The visible front of a wall-mounted panelboard, swinging on a vertical hinge at its right and carrying a flush door.

Datum: the middle of the box, on the front face.

- Box behind: 508 x 965, edges to be hidden.
- Door: 325 x 751, corners of 5 mm radius, centred on the datum, 2 thick, back and front level with this part's. It weighs 4 kg and hangs from pins at x = 176, y = 275 and -279, on brackets welded to this part's back.
- Continuous hinge: pin at x = 211.5 in the plane of the face, barrel 7 in diameter and 902 long. Beyond it a fixed strip begins at x = 212.2.
- Frame members are spot welded to the back; one of them, welded at y = -391, leaves marks in the face.
- Indoor, painted look to match the door. Quantity: 4,000 a year.

Door and trim must be level on both faces, which fixes the sheet at 2 mm. Mild steel welds well to the frame and takes the same paint as the door. The outline is cut flat on a laser: at 4,000 a year a blanking die this large would not pay, and there is nothing to bend.

The plate is 968 mm high and reaches x = -255.5, so it covers the box's edges by 1.5 mm. The opening is 328 x 754 mm, which leaves 1.5 mm round the door.

On the right the plate stops at x = 210.8, 1.4 mm from the fixed strip. A recess 905 mm long is cut back to x = 207, 1 mm clear of the hinge's barrel. That leaves a strip 43 mm wide beside the opening, where the door's hinge brackets are welded. Three shallow dimples below the opening are the spot welds' marks.

The model, in CadQuery:

```python
"""Trim plate. Origin: middle of the door opening, on the face."""

import cadquery as cq

TRIM_W, TRIM_H, TRIM_T = 511, 968, 2
OPENING_W = 328
OPENING_H = 754
OPENING_R = 5
SEAM_X, SEAM = 211.5, 1.4
NOTCH_W, NOTCH_L = 9, 905
WELD_MARK, WELD_MARKS = (6, 0.2), [(x, -391) for x in (-107, 0, 107)]  # dimples of the lower end frame's spot welds: diameter, depth


def trim_blank():
    x0, x1 = -TRIM_W / 2, SEAM_X - SEAM / 2
    blank = cq.Workplane("XY").center((x0 + x1) / 2, 0).rect(x1 - x0, TRIM_H).extrude(-TRIM_T)
    opening = cq.Workplane("XY").rect(OPENING_W, OPENING_H).extrude(-TRIM_T).edges("|Z").fillet(OPENING_R)
    hinge_notch = cq.Workplane("XY").center(SEAM_X, 0).rect(NOTCH_W, NOTCH_L).extrude(-TRIM_T)
    return blank.cut(opening).cut(hinge_notch)


weld_marks = cq.Workplane("XY").pushPoints(WELD_MARKS).circle(WELD_MARK[0] / 2).extrude(-WELD_MARK[1])
plate = trim_blank().cut(weld_marks)

result = plate
```
